- Lower half of a clamp that fixes a lift motor to a drone's tail boom. It also holds the landing strut below.
- Datum: the boom's axis; x across, y along the boom, z down.
- Boom: carbon tube 25 x 23. It must not be crushed. Its underside has a 4.1 mm hole.
- Upper half: 45 wide, with M3 threads at x ±18, y ±6. Its joint face lies 0.1 mm above the axis. Screws are M3 x 14 with 5.5 mm heads.
- Strut: a shoulder 16 across, then an M6 stud 9 long and a 4 mm tip of 3.5. The tip must reach 3 mm past the boom's outer surface, and so keeps the clamp from turning.
- Loads: 38 N of thrust; at the foot, 195 mm below the shoulder, 60 N up and 30 N sideways.
- Open air. 300 a year.

The strut fixes the height: stud and tip are 12.5 mm long, and 3 mm of that goes into the boom, so the shoulder's face lies 22 mm below the axis. There the cap is 17 x 20 mm, which supports the whole 16 mm shoulder. A side load of 30 N at the foot puts 5.9 N·m on this face, and 6061 gives the M6 thread a firm hold for the preload against it.

The bore has the boom's own 25 mm. The joint face stands 0.1 mm off the axis, so the two halves meet after 0.2 mm of travel. Tightening the screws further cannot crush the tube.

The ears are 9 mm high. Counterbores of 6.5 mm sink the heads and leave floors 5 mm thick, enough for the worst pull: a 30 N skid along the boom puts about 30 x 217/16 = 410 N on two of the screws together. From the ears the sides slope in to the foot, which takes off metal that carries nothing. The cap is milled in three set-ups.

The part in build123d (millimetres):

```python
"""Rear clamp cap."""

from build123d import *

M3_CLEAR = 3.4
BOOM_D = 25
CLAMP_W, CLAMP_EAR, CLAMP_SCREWS = 45, 9, (18, 6)
CLAMP_GAP = 0.2
CAP_L, CAP_H, CAP_FOOT, CAP_FLOOR = 20, 22, 17, 5
UP = (Align.CENTER, Align.CENTER, Align.MIN)
CUT = Mode.SUBTRACT


def both_sides(points):
    """A half outline and its mirror image."""
    return [*points, *((-x, y) for x, y in points[::-1] if x)]


def clamp_half(height, top, length):
    """Its origin is on the boom's axis; it lies toward +z."""
    with BuildPart() as half:
        with BuildSketch(Plane.XZ):
            Polygon(*both_sides([(CLAMP_W / 2, CLAMP_GAP / 2), (CLAMP_W / 2, CLAMP_EAR), (top / 2, height)]), align=None)
            Circle(BOOM_D / 2, mode=CUT)
        extrude(amount=length / 2, both=True)
    return half.part


CLAMP_POINTS = [(way * CLAMP_SCREWS[0], side * CLAMP_SCREWS[1]) for way in (1, -1) for side in (1, -1)]
COUNTERBORE = 6.5

blank = clamp_half(CAP_H, CAP_FOOT, CAP_L)
with BuildPart() as cap:
    add(blank)
    Cylinder(3, CAP_H, align=UP, mode=CUT)  # M6
    with Locations(*CLAMP_POINTS):
        Cylinder(M3_CLEAR / 2, CAP_H, align=UP, mode=CUT)
        with Locations((0, 0, CLAMP_GAP / 2 + CAP_FLOOR)):
            Cylinder(COUNTERBORE / 2, CAP_H, align=UP, mode=CUT)

result = cap.part
```
